A pipette's thumb button ends in this cap, which takes up to 25 N through 21 mm of travel and must turn freely against the 19 mm setting wheel below it. With heights from the wheel's rim, the plunger shaft ends at +1.7 mm in a ring of 4.1 mm bore and 6.1 mm outside diameter, which is to carry the thumb's load; inside the wheel, a lip 15.6 mm across lies 1.1 to 1.6 mm down, with a 16.4 mm groove under it to 2.5 mm and a floor at 2.9 mm, and two of the wheel's fingers rise 0.75 mm above the rim within 4.6 mm of the axis. The service desk takes the cap off now and then; it is steamed at 121 °C and wiped with 70% ethanol, and 40,000 are needed a year.

The cap has to pass 25 N to the shaft, not to the wheel, and still turn and come off. A round pad under its centre therefore sits on the shaft's end, while its edge stays 0.2 mm above the wheel's rim. The pad bears on π × (2.9² − 2.05²) = 13 mm², so it sees 25 / 13 = 1.9 MPa. A 3.9 mm stub below the pad enters the shaft's bore with 0.1 mm a side and keeps the cap central.

Four tabs, 3.3 mm wide and 0.7 mm thick, reach into the wheel. Their barbs measure 16.2 mm across and catch 0.3 mm a side under the 15.6 mm lip. Being round and loose in the groove, they hold the cap without stopping its turning.

It is moulded in PP, which bends at the tabs and bears steam and ethanol; two jaws form the barbs. The domed top is 18.4 mm across and hollow beneath, 1.5 mm thick at the centre, which also clears the wheel's fingers.

The model, in CadQuery:

```python
"""Button top."""

import cadquery as cq

PLAY = 0.1
GAP = 0.2
BUTTON_D = 19
RIM_H = 5
BUTTON_HEIGHT = 8.4
LIP_R = 7.8
GROOVE_R = 8.2
TOP_TAB_W = 3.3
TOP_TAB_T = 0.7
TOP_TAB_LENGTH = 2.65
SPIGOT_LENGTH = 6.7


def turned(*corners):
    """A solid of revolution about z through corners (r, z) or (r, z, fillet)."""
    points = [c[:2] for c in corners]
    profile = cq.Sketch().polygon(points + points[:1])
    for r, z, radius in (c for c in corners if len(c) == 3):
        profile = profile.reset().vertices(cq.selectors.NearestToPointSelector((r, z, 0))).fillet(radius)
    return cq.Workplane("XZ").placeSketch(profile.reset()).revolve(360, (0, 0, 0), (0, 1, 0))


rim, top, tab, barb, end = BUTTON_D / 2 - 0.3, BUTTON_HEIGHT - RIM_H, LIP_R - 0.15, GROOVE_R - PLAY, -TOP_TAB_LENGTH
seat, inside = SPIGOT_LENGTH - RIM_H, tab - TOP_TAB_T

# it turns on the shaft's end, and four tabs hook under the wheel's lip
button = turned(
    (0, top), (3, top, 25), (rim - 0.3, top - 0.9, 2.3), (rim, GAP), (tab, GAP),
    (tab, end + 0.7), (barb, end + 0.7), (barb, end + 0.5), (tab, end), (inside + 0.05, end),
    (inside, top - 2, 1), (3, seat + GAP), (2.9, seat), (1.95, seat), (1.9, -0.5),
    (1.1, -0.5), (1, seat + GAP), (0, seat + GAP),
)

# the gaps between the tabs
side = 9 - TOP_TAB_W / 2
spacing = 9 + TOP_TAB_W / 2
gaps = (
    cq.Workplane("XY", origin=(0, 0, end))
    .rarray(spacing, spacing, 2, 2)
    .rect(side, side)
    .extrude(GAP - end)
)

result = button.cut(gaps)
```
